The shaft that turns a flange when a rack moves past it. Datum: the machine's mounting face, y along the shaft toward the flange. Nothing may pass below y 0.
- Base bearing: 12.7 mm bore, y 0.1 to 4.07. The shaft must slide in it.
- Rack: module 0.6, 20 degrees, pitch line 6.6 mm from the axis, teeth from y 5.0 to 28.6.
- Housing opening: 14.8 mm in diameter.
- Flange hub: end face at y 29.8; hole 10 H7 for 5.8 mm, then 9.8 round with flats 8 apart, to 9.8 mm deep. An M5 thread on the axis starts at y 40.4.
- Either way round in the flange must give the same timing.
- Torque 2.1 N m, tooth force 317 N, bending at the hub's end 4.7 N m.
- 5 million cycles, greased. 600 a year.

A pitch radius of 6.6 mm at module 0.6 means 22 teeth. That is an even number, so half a turn is 11 whole teeth and the two drive flats fit both ways round in time.

The teeth are hobbed straight out through the base journal. Its 12.69 mm diameter is larger than the root circle, so the hob needs no run-out groove and enough land remains to ride in the bearing. At the other end the teeth stop in a shoulder that bears on the hub. A 9.98 mm pilot centres the shaft there.

An M5 screw runs up the middle, with its head in a counterbore 5.6 mm deep in the base end. Tightened to about 7 kN, the shoulder opens only near 7000 × 2.6 = 18.2 N m, well above 4.7. The counterbore leaves 1.1 mm under the tooth roots, the thinnest wall. I use 42CrMo4, turned, hobbed, hardened, ground on its fits and blackened.

CAD program (FreeCAD, mm):

```python
"""Pinion. The teeth run out through the journal, where their roots show as notches.

z runs along the shaft toward the flange, from the base end, which sits at y 0.4.
"""

import math
import FreeCAD as App
import Part
from FreeCAD import Vector

EDGE = 0.3
MODULE, TEETH = 0.6, 22
PRESSURE_ANGLE, BACKLASH = 20, 0.04  # backlash on each of the two
PITCH_R = MODULE * TEETH / 2
TIP_R, ROOT_R = PITCH_R + MODULE, PITCH_R - 1.25 * MODULE
SMALL_BEARING, SMALL_BEARING_Y = (12.7, 19.05, 3.97, 14.5), 0.1  # R1212ZZ, the floating one: the pinion slides in it
MAIN_BEARING_Y = 31.8
SMALL_SEAT = SMALL_BEARING_Y + SMALL_BEARING[2]
HUB_NUT_T = 2
HUB_NUT_Y = MAIN_BEARING_Y - HUB_NUT_T
PILOT_D, PILOT_DEPTH = 10, 5.8  # H7
DRIVE_D = 9.8
DRIVE_AF = 8
PINION_Y, PINION_LENGTH, END_GAP = 0.4, 38.8, 0.3  # length and the gap to the base bearing
JOURNAL_D, JOURNAL_LENGTH = SMALL_BEARING[0] - 0.01, SMALL_SEAT + END_GAP - PINION_Y  # g6
TEETH_LEAD, TEETH_END = 1.2, HUB_NUT_Y - PINION_Y  # the teeth end in a shoulder that bears on the hub's end
PILOT_END = TEETH_END + PILOT_DEPTH - END_GAP
PILOT_FIT, DRIVE_FIT, DRIVE_CLEAR, DRIVE_LEAD = 0.02, 0.04, 0.2, 0.5  # play of pilot, flats and their round in the hub, and the lead-in
CENTRE_CLEAR = 5.5
CENTRE_BORE = 9.5
CENTRE_DEPTH = 5.6


def turned(*outline):
    """A solid of revolution about z, from (radius, z) corners."""
    points = [Vector(r, 0, z) for r, z in outline]
    face = Part.Face(Part.makePolygon(points + points[:1]))
    return face.revolve(Vector(0, 0, 0), Vector(0, 0, 1), 360)


def polar(r, angle):
    return Vector(r * math.cos(angle), r * math.sin(angle), 0)


def pinion_outline(stock=0.0):
    """(radius, z) of the turned blank, with grinding stock on journal, shoulder and pilot: from the base end to the teeth, and from the teeth on."""
    journal, pilot, drive = JOURNAL_D / 2, (PILOT_D - PILOT_FIT) / 2, (DRIVE_D - DRIVE_CLEAR) / 2
    return ([(journal - EDGE, 0), (journal + stock, EDGE + stock), (journal + stock, JOURNAL_LENGTH + stock * TEETH_LEAD / (TIP_R - journal)),
             (TIP_R, JOURNAL_LENGTH + TEETH_LEAD)],
            [(TIP_R, TEETH_END + stock), (pilot + stock, TEETH_END + stock), (pilot + stock, PILOT_END - (pilot + stock - drive)),
             (drive, PILOT_END), (drive, PINION_LENGTH - DRIVE_LEAD), (DRIVE_AF / 2 - EDGE, PINION_LENGTH)])


pressure = math.radians(PRESSURE_ANGLE)
base_r = PITCH_R * math.cos(pressure)
involute = lambda a: math.tan(a) - a
half_gap = lambda r: (math.pi * MODULE / 2 + BACKLASH) / (2 * PITCH_R) - involute(pressure) + involute(math.acos(min(base_r / r, 1)))
flank = lambda s: [polar(r, s * half_gap(r)) for r in (ROOT_R, base_r, PITCH_R, TIP_R + 0.1)]
a, b = flank(1), flank(-1)
gap = Part.Face(Part.Wire([
    Part.LineSegment(b[0], a[0]).toShape(),
    Part.LineSegment(a[0], a[1]).toShape(),
    Part.Arc(a[1], a[2], a[3]).toShape(),
    Part.LineSegment(a[3], b[3]).toShape(),
    Part.Arc(b[3], b[2], b[1]).toShape(),
    Part.LineSegment(b[1], b[0]).toShape(),
])).extrude(Vector(0, 0, TEETH_END))

near, far = pinion_outline()
pinion = turned((CENTRE_BORE / 2, CENTRE_DEPTH), (CENTRE_BORE / 2, 0), *near, *far,
                (CENTRE_CLEAR / 2, PINION_LENGTH), (CENTRE_CLEAR / 2, CENTRE_DEPTH))
pinion = pinion.cut([gap.rotated(Vector(0, 0, 0), Vector(0, 0, 1), 90 + (180 + 360 * i) / TEETH) for i in range(TEETH)])

# the two flats that drive the flange, each under a tooth
drive_length, across = PINION_LENGTH - PILOT_END, DRIVE_AF - DRIVE_FIT
flats = Part.makeCylinder(TIP_R, drive_length, Vector(0, 0, PILOT_END)).cut(
    Part.makeBox(2 * PILOT_D, across, drive_length, Vector(-PILOT_D, -across / 2, PILOT_END)))
pinion = pinion.cut(flats)

result = pinion.removeSplitter()
Part.show(result)
```
